Design the shell of a water tank, open below, that feeds a mist disc at the end of a window robot; it must hold about 60 mL. Measure from the robot's centre line in the plane where a floor is welded on, y toward that end. The floor covers 106 mm across x from y 75 to 96, plus a channel 16 mm wide to a filler at (42, 36.2). The disc sits in a keyed silicone ring, 18.8 mm across, that starts at y 96, 11.6 mm up on the centre line. An 8 mm wick leans 15 degrees and rises inward from the disc to a felt strip, 100 x 20 x 3 mm, along the inner wall; the strip's middle is 21.6 mm up, and a leg 36 mm wide goes down from it to the floor. A board passes over the channel, 10.6 mm up, and ends at y 73; the cover's ribs are 34.6 mm up and the end wall is at y 101.8. Air must get in as water leaves, in any position.

The space is narrow but tall, so the shell rises 33.6 mm and holds about 59 mL with walls of 1.6 mm. Over the channel it drops to 8 mm, to pass under the board. It is moulded in ABS, which welds well to a floor of the same plastic.

A cup on the outer wall, 18.6 mm wide and 4.2 mm deep, grips the silicone ring. A notch of 2.2 mm takes its key, so the disc can only lean toward the glass. One side core forms this seat. The wick's hole is 7.6 mm, tight on the 8 mm wick, and sits 1.1 mm above the disc's axis to follow the slant.

Four fins hang from the roof and pinch the felt against the inner wall. A 2 mm hole in the top lets air in, under a membrane patch that keeps the water back.

The model, in CadQuery:

```python
"""Front tank. z = 0 is the glass; the plane where the floor is welded on is at z = 17.4."""

import math
import cadquery as cq

DRAFT = 0.6  # degrees, on the fins
SEAM_Z = 29
FILLER_X, FILLER_Y = 42, 36.2
TANK_L, TANK_IN, TANK_OUT, TANK_Z, TANK_TOP, TANK_WALL = 106, 75, 96, 15.8, 51, 1.6
TANK_RIM = TANK_Z + TANK_WALL
ARM_W, ARM_TOP = 16, 25.4
TANK_EAR_Y = 86
BREATHER = (-30, TANK_EAR_Y)
BREATHER_D = 2
MIST_Z = SEAM_Z
WICK_HOLE = 7.6
SEAT_D = 18.6
SEAT_Y = 96
SEAT_END = 100.2
SEAT_KEY = 2.2
MIST_TILT, DISC_Z = 15, 3.3
WICK_RISE = (DISC_Z + TANK_WALL / 2) * math.tan(math.radians(MIST_TILT))
FEED = (100, 20, 3)
FEED_Y = TANK_IN + TANK_WALL + 0.3
FEED_Z = 39
FEED_FIN, FEED_FINS, FEED_FIN_PITCH, FEED_PINCH = 1.4, 4, 26, 0.5


def tank_body(inset):
    outline = (
        cq.Sketch()
        .rect(TANK_L - 2 * inset, TANK_OUT - TANK_IN - 2 * inset)
        .vertices()
        .fillet(4 - inset)
    )
    body = (
        cq.Workplane("XY", origin=(0, (TANK_IN + TANK_OUT) / 2, TANK_RIM))
        .placeSketch(outline)
        .extrude(TANK_TOP - inset - TANK_RIM, taper=0.8)
        .faces(">Z")
        .edges()
        .fillet(3 - inset)
    )
    # the channel from the filler
    width = ARM_W - 2 * inset
    arm = (
        cq.Workplane("XY", origin=(FILLER_X, (FILLER_Y + TANK_IN + 6) / 2, TANK_RIM))
        .slot2D(TANK_IN + 6 - FILLER_Y + width, width, 90)
        .extrude(ARM_TOP - inset - TANK_RIM, taper=0.8)
    )
    return body.union(arm)


seat = (
    cq.Workplane("XY", origin=(0, 0, MIST_Z))
    .polyline([
        (0, TANK_OUT - 1),
        (SEAT_D / 2 + 1.6, TANK_OUT - 1),
        (SEAT_D / 2 + 1.5, SEAT_END),
        (SEAT_D / 2, SEAT_END),
        (SEAT_D / 2 - 0.05, SEAT_Y),
        (0, SEAT_Y),
    ])
    .close()
    .revolve(360, (0, 0), (0, 1))
)
# takes the key of the disc's seat, and lets the leads out
key = (
    cq.Workplane("XZ", origin=(0, SEAT_END, MIST_Z + SEAT_D / 2 + 0.8))
    .rect(SEAT_KEY, 3)
    .extrude(SEAT_END - SEAT_Y - 0.8, taper=1)
)
seat = seat.cut(key)

wick_hole = (
    cq.Workplane("XZ", origin=(0, TANK_OUT, MIST_Z + WICK_RISE))
    .circle(WICK_HOLE / 2)
    .extrude(3, both=True)
)

# fins pinch the feed strip against the back wall
fins = (
    cq.Workplane("XY", origin=(0, FEED_Y + FEED[2] - FEED_PINCH + 2, TANK_TOP - TANK_WALL))
    .rarray(FEED_FIN_PITCH, 1, FEED_FINS, 1)
    .rect(FEED_FIN, 4)
    .extrude(FEED_Z - 2 - TANK_TOP + TANK_WALL, taper=DRAFT)
)

# lets air in as the water goes
breather = (
    cq.Workplane("XY", origin=(*BREATHER, TANK_TOP))
    .circle(BREATHER_D / 2)
    .extrude(-TANK_WALL)
)

result = (
    tank_body(0)
    .cut(tank_body(TANK_WALL))
    .union(seat)
    .cut(wick_hole)
    .union(fins)
    .cut(breather)
)
```
